Two track wheels of a welding positioner's carriage turn on fixed 35 mm axles, and this part holds the axles' front ends. Taking the carriage's centre and the axle height as datum, the axles are at ±220 mm and the track's top is 62.5 mm below. Side plates stand 610 mm apart. A keeper sits over each axle on two M8 screws, 50 mm apart and 27.6 mm up. A cover is held by M8 screws at ±132 mm, 14 mm down, and a key must reach an M10 socket screw behind the part, on the centre and 24 mm down. A gearmotor passes over it 159 mm up. Each wheel carries up to 10.3 kN, half of it here. Yearly need: 20.

This is a 15 mm S355 plate, 610 × 126 mm, laser-cut and welded between the side plates. Each axle presses with 5.2 kN on 35 × 15 mm, or 10 MPa, so the bores won't wear oval.

The two axle bores are finished after welding, in line with the carriage's other wall. Bored earlier, they would move with the weld shrinkage and set the wheels askew. A 0.8 mm chamfer leads each axle in.

The lower edge ends 10.5 mm above the track. The upper edge stops 74 mm over the axles, well below the gearmotor, and leaves 56 mm of plate above each bore.

Keepers and cover screw straight into M8 threads in the plate. A 22 mm hole on the centre lets the key through.

CAD program (build123d, mm):

```python
"""Front wall, seen from the front: x = 0 is the carriage's centre, y = 0 lies 156 mm above the axles, and z runs forward from the plate's back face."""

from build123d import *

LEAD_IN = 0.8  # chamfer at the mouth of a seat


def mirrored(*points):
    """The points, and their mirror images across x = 0."""
    return [(side * p[0], *p[1:]) for side in (-1, 1) for p in points]


GIRDER_Z = 730
GIRDER_HEIGHT = 190
GIRDER_TOP = GIRDER_Z + GIRDER_HEIGHT
TRACK_HEIGHT = 50
SKIM = 0.5
TRACK_Z = GIRDER_TOP - SKIM
TRACK_TOP = TRACK_Z + TRACK_HEIGHT
MODULE = 3
RACK_HEIGHT = 30
RACK_Z = GIRDER_TOP + 1  # the rack is set up to 1 higher or lower on its screws, for its mesh
SYNC_TEETH = 80
IDLER_TEETH = 40
IDLER_Z = -MODULE * (SYNC_TEETH + IDLER_TEETH) / 2
AXIS_Z = RACK_Z + RACK_HEIGHT - MODULE + MODULE * IDLER_TEETH / 2 - IDLER_Z
WHEEL_D = 125
AXLE_D = 35
WHEEL_Z = TRACK_TOP + WHEEL_D / 2 - AXIS_Z
WHEEL_X = {"carriage": 220, "truck": 170}
WALL = 15
SKIRT_Z = GIRDER_TOP + 60 - AXIS_Z
KEEPER_Z = 27.6
KEEPER_SCREWS = (-25, 25)
SIDE_IN = 305
FRONT_WALL_TOP = -82
COVER_HOLES = mirrored((132, -170))
HIGH = (Align.CENTER, Align.CENTER, Align.MAX)


def outline(*points):
    """A closed outline through (x, y), or (x, y, radius) for a rounded corner."""
    with BuildSketch() as sketch:
        with BuildLine():
            Polyline(*[p[:2] for p in points], close=True)
        make_face()
        for p in points:
            if len(p) > 2:
                fillet(sketch.vertices().sort_by_distance((*p[:2], 0))[0], p[2])
    return sketch.sketch


def panel(x0, x1, y0, y1, radius=0):
    return outline(*[(x, y, radius)[:3 if radius else 2] for x, y in ((x0, y0), (x1, y0), (x1, y1), (x0, y1))])


def holes(points, d, depth=None, on=Plane.XY):
    """Holes through the part, or from the plane down to a depth."""
    with Locations(on), Locations(*points):
        if depth:
            Cylinder(d / 2, depth, align=HIGH, mode=Mode.SUBTRACT)
        else:
            Hole(d / 2)


def seats(points, d, *mouths, depth=None):
    """H7 bores through the part, or to a depth, with a lead-in on each of these planes."""
    holes(points, d, depth, mouths[0] if depth else Plane.XY)
    for mouth in mouths:
        with Locations(*[Plane((*p, mouth.origin.Z), z_dir=mouth.z_dir) for p in points]):
            Cone(d / 2 - LEAD_IN, d / 2 + LEAD_IN, 2 * LEAD_IN, align=HIGH, mode=Mode.SUBTRACT)


def level(z):
    return Plane.XY.offset(z)


def axles(end):
    return mirrored((WHEEL_X[end], WHEEL_Z))


def keeper_screws(end):
    return [(x + dx, z + KEEPER_Z) for x, z in axles(end) for dx in KEEPER_SCREWS]


with BuildPart() as part:
    extrude(panel(-SIDE_IN, SIDE_IN, SKIRT_Z, FRONT_WALL_TOP), WALL)
    seats(axles("carriage"), AXLE_D, level(WALL))
    holes(keeper_screws("carriage") + COVER_HOLES, 8)
    holes([(0, IDLER_Z)], 22)  # the key's way to the idler screw

result = part.part
```
